Please design the plate that forms one cheek of a leg brace's knee hinge; a second cheek faces it. We need 240 a year.

Datum: the pivot axis, x forward, y up the thigh.
- The pivot sleeve is 7.95 mm in diameter. Its flange, 16 mm across and 1.5 mm thick, has a 4 mm wide tab that reaches 11 mm up. The flange must lie flush in the outer face and must not turn.
- A slippery washer, 24 mm outside, runs on the inner face.
- The thigh bar, 18 x 6 mm and centred at x = 5, lies between the cheeks. Two 4 mm rivets hold it at y = 58.5 and 74.
- A lock ring with an opening of 18.5 x 12.5 mm, centred on the bar, slides over bar and both cheeks. Dropped, its lower edge must come to rest about 13 mm above the pivot.

Locked, the hinge holds 30 N m with the ring's middle 21 mm up: 1.4 kN at the pivot, half of it on each cheek. Expect sweat.

The lock ring sets the thickness. Its 12.5 mm opening less the 6 mm bar leaves 3.25 mm a side, so the plate is 3 mm thick, and 18 mm wide like the bar.

The head is a 14 mm radius round the pivot. That gives the 24 mm washer a full seat. Behind the bar the head is wider than the ring's opening, so it catches the dropped ring 13.3 mm above the pivot without a separate stop.

A recess 1.5 mm deep takes the flange and its tab with 0.2 mm of play all round. The tab's slot keeps the sleeve from turning. Under the recess the 8 mm bore is 1.5 mm long: 700 N/(8 x 1.5) = 58 MPa, low for stainless 304, which also stands sweat.

The outline is laser cut, the recess is milled, and two 4.1 mm holes take the rivets. The upper end is a full round at y = 82.

The model, in build123d:

```python
"""Right side plate."""

from build123d import *

BAR_W = 18
THIGH_X = 5  # the pivot lies behind the thigh bar's middle
HEAD_R = 14
PIVOT_D = 8
PLATE_T, PLATE_TOP, RIVET_D, RIVET_YS = 3, 82, 4, (58.5, 74)
FLANGE_D, FLANGE_T, TAB_W, TAB_R, RECESS_PLAY = 16, 1.5, 4, 9, 0.2


def flange_face(grow=0):
    """The pivot sleeve's flange with its tab, and the recess that takes it."""
    with BuildSketch() as face:
        Circle(FLANGE_D / 2 + grow)
        with Locations((0, TAB_R / 2)):
            SlotCenterToCenter(TAB_R, TAB_W + 2 * grow, rotation=90)
        fillet([v for v in face.vertices() if 0 < v.Y < TAB_R - 0.1], 1 - grow)
    return face.sketch


hand = 1

with BuildPart() as plate:
    with BuildSketch():
        Circle(HEAD_R)
        with Locations((THIGH_X, (PLATE_TOP - BAR_W / 2) / 2)):
            Rectangle(BAR_W, PLATE_TOP - BAR_W / 2)
        with Locations((THIGH_X, PLATE_TOP - BAR_W / 2)):
            Circle(BAR_W / 2)
        Circle(PIVOT_D / 2, mode=Mode.SUBTRACT)
        with Locations(*[(THIGH_X, y) for y in RIVET_YS]):
            Circle(RIVET_D / 2 + 0.05, mode=Mode.SUBTRACT)
    extrude(amount=hand * PLATE_T)
    with BuildSketch(Plane.XY.offset(hand * PLATE_T)):
        add(flange_face(RECESS_PLAY))
    extrude(amount=-hand * FLANGE_T, mode=Mode.SUBTRACT)

result = plate.part
```
